- Holds a stack of eight steel plates around the contacts of one breaker pole, and lets the arc's gas out at the line end. Serves 800 A and 1200 A breakers.
- Datum: the front face of the copper strap on which it stands, and its own line end.
- Room in the case: 66.2 mm long, 53.4 mm wide and 80.4 mm high. The case cover bears on top.
- Plates: 2.66 mm thick and 62.25 mm long; 47.0 mm wide at the line end, 48.1 mm at the contact end. The lowest lies 4.8 mm above the strap; the pitch is 5.5 mm.
- Contact arm: 25 mm wide, on the centreline. It swings up through the stack and reaches to 43 mm from the line end.
- Gas leaves through an opening in the case wall, about 45 mm wide.
- It must insulate beside an arc, in faults up to 65 kA.
- 24,000 a year.

Eight plates have to stay put in a blast of gas, without eight sets of fasteners. I press the holder from glass-filled polyester (BMC), which insulates beside an arc, and let the mould's draft do the clamping.

The mould draws along the plate slots, so they narrow by half a degree a side toward the line end. There a slot is 46.92 mm wide and the plate 47.0 mm: pushed home, each plate wedges.

Seen from the front, the chute is a U. Its two side walls, 5.25 mm thick at the back, hold the plates by 2.2 mm on each side. The 42.5 mm between them leaves the arm almost 9 mm a side. Top and bottom are open, so the arc can reach from strap to arm.

The back wall is 3.75 mm thick, with a vent about 42 x 2 mm below each plate, so every gap but the topmost can blow out.

At 80.3 mm high, the chute fills the space up to the cover, which keeps it down.

The part in CadQuery (millimetres):

```python
"""Large arc chute. A holder that wedges its plates in tapered slots, open toward the contacts and vented toward the line end."""

from math import radians, tan
import cadquery as cq

DRAFT = 0.5
TIGHT = 0.02
CHUTE_BACK, ARC_PLATES = 2.5, 8  # all the plates lie between the open tips

k = 1.5
cavity = (-124, 123)
floor, strap_t, line_w = 13, 12.7, 44.45
chute_half, chute_end, chute_top = 26.5, -58, 106
plate_t, plate_z, plate_pitch = 2.66, 30.5, 5.5
strap_top = floor + strap_t

# Length of the chute, its wall, and the half width of its plates at their narrow end.
length, wall, plate_half = chute_end - cavity[0], 3.5 * k, chute_half - 2 * k
height, back = chute_top - strap_top, CHUTE_BACK * k
levels = [plate_z + plate_t / 2 - strap_top + n * plate_pitch for n in range(ARC_PLATES)]

chute = (
    cq.Workplane("YZ")
    .center(0, height / 2)
    .rect(2 * chute_half, height)
    .extrude(length, taper=DRAFT)
)

# The cavity and the plate slots narrow from the open end toward the back.
flare = 2 * (length - back) * tan(radians(DRAFT))
for zs, wide, high in (
    ([height / 2], 2 * (chute_half - wall), height + 2),
    (levels, 2 * (plate_half - 2 * TIGHT), plate_t),
):
    tapered = (
        cq.Workplane("ZY", origin=(length, 0, 0))
        .pushPoints([(z, 0) for z in zs])
        .rect(high + flare, wide + flare)
        .extrude(length - back, combine=False, taper=DRAFT)
    )
    chute = chute.cut(tapered)

# Vents through the back, between the plates.
vents = (
    cq.Workplane("ZY", origin=(back, 0, 0))
    .pushPoints([(z - plate_pitch / 2, 0) for z in levels])
    .rect(plate_pitch - plate_t - 0.4, line_w - 2)
    .extrude(back, combine=False, taper=3)
)

result = chute.cut(vents)
```
